- Job: carry the battery and boards of a small quadcopter along its spine, so that the owner can balance it and then lock it by hand.
- Spine: round carbon tube, 12 mm within 0.05, with a 10 mm bore. It must not be pierced or bruised. The carriage slides on it and turns to level.
- On top: a board stack 36 mm square, on foam tape.
- Underneath: a pack 25 mm wide and 15 mm thick, on a 20 mm strap.
- Three motor wires pass lengthwise on each side of the tube.
- Locking must be reachable with boards and battery in place.
- Load: 90 g at 5 g, 4.4 N, in any direction.
- Room: 202 mm between the end blocks, of which 100 mm must remain as travel; the floor is 43 mm below the tube's axis at the lowest.
- Outdoors, dry, up to 35 °C. We need 25 a year.

A clamp grips a round tube anywhere and leaves no mark, so the PLA block is slit from its 12.1 mm bore down through a keel. It is printed on its back end, which stands bore, slit and wire windows upright; the bore is then drilled.

- Two M3 x 20 screws cross the keel into captive nuts. At 200 N each, less about 55 N to close the play, they pinch the tube with 345 × 18.8 / 7.8 = 830 N. At a friction of 0.15 on two sides that holds 250 N against 4.4.
- The slit is 1.6 mm, so it stays open on a thin tube.
- Heads face sideways, clear of boards and battery. At 30 mm pitch they leave 24 mm for the strap, which goes round the block under the boards.
- The keel is 25 mm wide, like the pack.
- The flat top is 34.5 x 51 mm; the board overhangs by 0.75 mm a side.
- Windows of 5.5 x 13 mm pass the wires.

The part in build123d (millimetres):

```python
"""Middle mount. The origin is its centre, on the spine's axis."""

from build123d import *

TUBE_D = 12
BORE = TUBE_D + 0.1  # drilled; the lock screws take up the play
BORE_LEAD_IN = 0.5
MIDDLE_W = 34.5
MIDDLE_H = 19
MIDDLE_L = 51
MIDDLE_R = 0.6
WIRE_WAY = (5.5, 13)
WIRE_WAY_AT = 10  # from the spine's axis to its inner wall
WIRE_WAY_R = 1
LOCK_L = 20
HEAD_WAY = 6  # for the head and its key
LOCK_HOLE = 3.4
TIP_ROOM = 0.5  # in a blind hole
NUT = (5.5, 2.4)  # ISO 4032 M3: across flats, high
NUT_PLAY = 0.3
KEEL_W = 25  # as wide as a two-cell pack
KEEL_H = 5
KEEL_SETBACK = 4  # from the front face
SLIT = 1.6  # stays open with the widest bore on the thinnest tube
CLAMP_PITCH = 30  # a 20 mm battery strap lies between the screws
CLAMP_DROP = 11  # under the spine's axis
CLAMP_NUT_AT = 4  # from the middle of the slit to the face that a nut bears on
BASE = (Align.CENTER, Align.CENTER, Align.MIN)
SUNK = (Align.CENTER, Align.CENTER, Align.MAX)
DOWNWARD = Rot(180, 0, 0)
SIDEWAYS = Rot(0, 90, 0)
CLAMP_HEADS = [Pos(KEEL_W / 2, side * CLAMP_PITCH / 2, -CLAMP_DROP) * SIDEWAYS for side in (-1, 1)]
CLAMP_NUTS = [head * Pos(0, 0, -KEEL_W / 2 - CLAMP_NUT_AT) * DOWNWARD for head in CLAMP_HEADS]


def rims(part, diameter, *stations):
    """The round edges of that diameter at these places along the spine."""
    return [e for e in part.edges().filter_by(GeomType.CIRCLE)
            if abs(e.radius - diameter / 2) < 0.01 and any(abs(e.arc_center.Y - y) < 0.01 for y in stations)]


with BuildPart() as mount:
    with BuildSketch(Plane.XZ):
        RectangleRounded(MIDDLE_W, MIDDLE_H, MIDDLE_R)
        Circle(BORE / 2, mode=Mode.SUBTRACT)
        with GridLocations(2 * WIRE_WAY_AT + WIRE_WAY[0], 0, 2, 1):
            RectangleRounded(*WIRE_WAY, WIRE_WAY_R, mode=Mode.SUBTRACT)
    extrude(amount=MIDDLE_L / 2, both=True)
    chamfer(rims(mount, BORE, -MIDDLE_L / 2, MIDDLE_L / 2), BORE_LEAD_IN)
    # Keel and slit
    with BuildSketch(Plane.XZ.offset(-MIDDLE_L / 2)) as keel:
        with Locations((0, -MIDDLE_H / 2)):
            Rectangle(KEEL_W, KEEL_H, align=(Align.CENTER, Align.MAX))
        fillet(keel.vertices().group_by(Axis.Y)[0], MIDDLE_R)
    extrude(amount=MIDDLE_L - KEEL_SETBACK)
    Box(SLIT, MIDDLE_L, MIDDLE_H / 2 + KEEL_H, align=SUNK, mode=Mode.SUBTRACT)
    # The screws come from the +x side, where neither battery nor boards cover them
    with Locations(*CLAMP_HEADS):
        Cylinder(HEAD_WAY / 2, (MIDDLE_W - KEEL_W) / 2, align=BASE, mode=Mode.SUBTRACT)
        Hole(LOCK_HOLE / 2, LOCK_L + SLIT + TIP_ROOM)
    # Each nut drops into a slot from below, whose pointed end holds it on the screw's axis
    with BuildSketch(*CLAMP_NUTS):
        RegularPolygon((NUT[0] + NUT_PLAY) / 2, 6, major_radius=False)
        Rectangle(KEEL_H, NUT[0] + NUT_PLAY, align=(Align.MIN, Align.CENTER))
    extrude(amount=NUT[1] + NUT_PLAY, mode=Mode.SUBTRACT)

result = mount.part
```
